Design the piston and rod of a double-acting gripper cylinder, 5,000 a year. Take the piston's rear face, at the closed position, as zero.

- Bore 16 mm; front wall at 13.5, with an 8 mm rod hole and a lip seal of 7.7 mm free bore.
- Stroke 3.2 mm forward and 0.2 back. A fixed plate lies at 31.0.
- It carries a 13 × 1.5 O-ring, a ring magnet 14.5 × 10 × 4, and an elastic bumper ring 13 × 7 × 1.5 that meets the front wall at full stroke and keeps the magnet on.
- A 3 × 6 needle roller crosses the rod at 24.0. Lever forks take its ends, starting 1.4 mm each side of the middle plane.
- The whole goes in from the rear, roller fitted, through the lip seal.
- Air at 8.5 bar pushes with 171 N.

Piston and rod are one piece of 303 stainless, turned in one chucking so that both run true. The 15.88 mm land has a groove of 13.3 mm root: 1.35 mm of room squeezes the 1.5 mm cord by 10%.

A 9.9 mm hub carries the magnet. In front of it a 7 mm groove at 8.8 holds the bumper, whose face stands at 10.3, so it meets the wall after 3.2 mm.

Flats leave a tongue 2.5 mm thick, 0.15 mm clear of each fork. The roller presses into a 2.97 mm hole; 171 N over 1.9 mm of full bore gives about 30 MPa. The rod ends at 27, which leaves 0.8 mm to the plate at full stroke.

Beyond the 7.94 mm rod the tip is only 7 mm, so the flats' sharp edges clear the seal's lip. A 1 mm cone behind them then spreads it.

The model, in FreeCAD:

```python
"""Piston."""

import FreeCAD as App
import Part
from FreeCAD import Vector

STROKE = 3  # rated, of the piston and of each finger
OVERTRAVEL = 0.2  # of the piston at each end: it takes up the play of the linkage, so that the fingers grip over the whole stroke
EDGE = 0.2  # broken edges and countersunk mouths
LEAD_IN = 0.3
RECESS_DEPTH = 2
BORE_END_Z = 22
PIVOT_Z = 34
ROLLER_HOLE = 2.97
ROLLER_Z = PIVOT_Z - STROKE / 2
RING_T = 1
CAP_Z = RECESS_DEPTH + RING_T
CAP_H = 5.3
PISTON_Z = CAP_Z + CAP_H + OVERTRAVEL
PISTON_D, PISTON_T, ROD_D = 15.88, 4.8, 7.94
PISTON_GROOVE = (13.3, 1.4, 2)
MAGNET_HUB = 9.9
BUMPER_BORE = 7
BUMPER_T = 1.5
BUMPER_Z = BORE_END_Z - STROKE - OVERTRAVEL - BUMPER_T - PISTON_Z
ROLLER_H = ROLLER_Z - PISTON_Z
TONGUE_T, TONGUE_FROM, PISTON_L = 2.5, ROLLER_H - 3.8, ROLLER_H + 3
ROD_TIP_D, ROD_LEAD = 7, 1  # the flats' sharp edges pass clear of the rod seal's lip, and a cone then spreads it
SIDES = (1, -1)


def turned(profile):
    """The solid of revolution about Z with this outline of (radius, z)."""
    points = [Vector(r, 0, z) for r, z in profile]
    half = Part.Face(Part.makePolygon(points + points[:1]))
    return half.revolve(Vector(0, 0, 0), Vector(0, 0, 1), 360)


def groove_profile(outer, groove):
    root, start, width = groove
    return [(outer / 2, start), (root / 2, start), (root / 2, start + width), (outer / 2, start + width)]


piston = turned([
    (0, 0), (PISTON_D / 2 - LEAD_IN, 0), (PISTON_D / 2, LEAD_IN), *groove_profile(PISTON_D, PISTON_GROOVE),
    (PISTON_D / 2, PISTON_T - LEAD_IN), (PISTON_D / 2 - LEAD_IN, PISTON_T), (MAGNET_HUB / 2, PISTON_T),
    (MAGNET_HUB / 2, BUMPER_Z - LEAD_IN), (MAGNET_HUB / 2 - LEAD_IN, BUMPER_Z),
    *groove_profile(ROD_D, (BUMPER_BORE, BUMPER_Z, BUMPER_T))[1:],
    (ROD_D / 2, TONGUE_FROM - EDGE - ROD_LEAD), (ROD_TIP_D / 2, TONGUE_FROM - EDGE),
    (ROD_TIP_D / 2, PISTON_L - LEAD_IN), (ROD_TIP_D / 2 - LEAD_IN, PISTON_L), (0, PISTON_L),
])

# Flats for the levers' forks
for side in SIDES:
    y = side * (TONGUE_T + ROD_D) / 2 - ROD_D / 2
    piston = piston.cut(Part.makeBox(2 * ROD_D, ROD_D, PISTON_L, Vector(-ROD_D, y, TONGUE_FROM)))

# Seat of the needle roller
piston = piston.cut(Part.makeCylinder(ROLLER_HOLE / 2, TONGUE_T, Vector(0, -TONGUE_T / 2, ROLLER_H), Vector(0, 1, 0)))
for side in SIDES:
    piston = piston.cut(Part.makeCone(ROLLER_HOLE / 2 + LEAD_IN, ROLLER_HOLE / 2, LEAD_IN,
                                      Vector(0, side * TONGUE_T / 2, ROLLER_H), Vector(0, -side, 0)))

result = piston.removeSplitter()
Part.show(result)
```
